Please design the threaded seat for a vent or drain plug on a radiator's oil pipe. It sits on the pipe, which is 88.9 mm in diameter with a 3.6 mm wall. The pipe has a flat spot face 43 mm from its axis, made with a 28.5 mm cutter, and a 25 mm hole through it. Nothing may project into the 81.7 mm bore, or air or oil would be held back.

The plug screws in from outside. Below its 32 mm collar it has:
- an O-ring of 2.5 mm cord in a 16.5 mm groove, depth 0 to 3;
- a lip of 17.3 mm, to depth 4;
- a 13.5 mm neck, to depth 9;
- M16 × 1.5 thread, to depth 25.

The ring wants 15 to 25% squeeze, set by the collar stopping on metal. Test pressure is 200 kPa. Height is limited to 50 mm. 4,000 a year.

The boss is welded to the pipe and must hold a clean thread, so it is a turned part in weldable S235, 28 in diameter, drilled, recessed and tapped in one chucking.

The top face stops the collar. Inside it, a recess 23 wide and 2 deep squeezes the 2.5 ring by 20%. The ring fills 4.9 of 6.5 mm², so it has room to bulge. A 0.5 chamfer leads it in.

Below, a throat of 17.7 down to depth 7 clears the lip by 0.2 a side. The thread runs from 7 to 28, past the plug's end at 25, so the collar always lands first.

The boss is 36 high. That keeps 8 mm of plain bore between the thread and the welded shoulder, away from the heat. A 24.8 spigot, 2 long, centres it in the pipe's hole and ends 41 from the pipe's axis, just short of the bore at 40.85.

CAD program (CadQuery, mm):

```python
"""Boss. Its shoulder, on z = 0, sits on the spot face; the spigot stays out of the bore, so that it holds back no air or oil."""

import cadquery as cq

boss_d, boss_h = 28, 36
spigot_d = 24.8
spigot_l = 2
thread_d, thread_pitch, boss_thread_l = 16, 1.5, 28
boss_bore = thread_d - thread_pitch
recess_d, recess_h, recess_chamfer = 23, 2, 0.5  # squeezes the ring by 20%
throat_d, throat_h = 17.7, 7  # clears the plug's lip

boss = (
    cq.Workplane("XY")
    .circle(boss_d / 2)
    .extrude(boss_h)
    .faces("<Z")
    .workplane()
    .circle(spigot_d / 2)
    .extrude(spigot_l)
    .faces(">Z")
    .workplane()
    .cboreHole(boss_bore, recess_d, recess_h)
    .faces(">Z")
    .workplane()
    .cboreHole(thread_d, throat_d, throat_h, boss_thread_l)
    .faces(">Z")
    .edges(cq.selectors.RadiusNthSelector(0))
    .chamfer(recess_chamfer)
)

result = boss
```
